The load on a 25 kN screw jack, pull or push, hangs on a 30 mm pin in a fork that takes a tongue 30 mm thick, and this end piece joins that pin to the lifting screw. The screw ends in a 30 mm shoulder and a 23 mm long M22x1.5 stub, whose first 6.5 mm are an 18 mm neck that widens to the thread on a 45 degree flank; the joint is tightened to 120 N m and must resist 60 N m in service. When retracted, the shoulder lies 10 mm below the upper face of a 20 mm thick beam, the piece enters the beam's 55 mm bore, and the pin must be within 70 mm of that upper face; the place is indoors and dusty, and 1,000 pieces are made a year.

The piece has to pass a 55 mm bore and end in a 30 mm tongue, so it is turned from C45 bar to 50 mm across, with two flats milled and the eye bored, then zinc plated.

The eye's centre is 45 mm below the shoulder, which puts the retracted pin 55 mm below the beam's upper face. Beside the eye about 504 mm² remain, so a pull gives 25,000 / 504 = 50 MPa. The flats reach 31 mm above the pin's centre, to make room for the fork's cheeks, and end 4 mm below the beam when retracted.

The threaded hole is blind, 27.5 mm deep, and leaves 2.5 mm above the eye, so the eye's surface stays whole. In a push the pin bears on that thin wall, which needs a test.

A radial M6 hole, 6 mm below the top, takes a cone-point set screw. It wedges on the stub's flank at whatever angle the joint stops.

The model, in build123d:

```python
"""Clevis. z = 0 is its lower end, and its top, at z = 75, meets the screw's shoulder. It is tightened on the screw's shoulder to 120 N m. At whatever angle it stops, its set screw wedges against the flank of the stub's neck."""

from build123d import *

UP = (Align.CENTER, Align.CENTER, Align.MIN)
DOWN = (Align.CENTER, Align.CENTER, Align.MAX)
EDGE = 0.5                                  # broken edges
STUB_D = 22
STUB_PITCH = 1.5
STUB_L = 23
CLEVIS_D, CLEVIS_L, CLEVIS_FLATS, FLAT_L, EYE_D, EYE_Z = 50, 75, 30, 61, 30, 30
CLEVIS_TAP, CLEVIS_DEPTH = STUB_L + 1.5 * STUB_PITCH, STUB_L + 3 * STUB_PITCH   # blind, so that the eye stays whole
LOCK_D = 6
LOCK_DROP = 6

with BuildPart() as clevis:
    Cylinder(CLEVIS_D / 2, CLEVIS_L, align=UP)
    chamfer(clevis.edges().filter_by(GeomType.CIRCLE), 1)
    with GridLocations(0, CLEVIS_FLATS + CLEVIS_D, 1, 2):
        Box(CLEVIS_D, CLEVIS_D, FLAT_L, align=UP, mode=Mode.SUBTRACT)
    with Locations(Location((0, 0, EYE_Z), (90, 0, 0))):
        Cylinder(EYE_D / 2, CLEVIS_D, mode=Mode.SUBTRACT)
    chamfer(clevis.edges(Select.LAST).filter_by(GeomType.CIRCLE), EDGE)
    with Locations((0, 0, CLEVIS_L)):
        Cylinder(STUB_D / 2, CLEVIS_TAP, align=DOWN, mode=Mode.SUBTRACT)
        Cylinder((STUB_D - STUB_PITCH) / 2, CLEVIS_DEPTH, align=DOWN, mode=Mode.SUBTRACT)
    with Locations(Location((0, 0, CLEVIS_L - LOCK_DROP), (90, 0, 0))):
        Cylinder(LOCK_D / 2, CLEVIS_D, align=UP, mode=Mode.SUBTRACT)

result = clevis.part
```
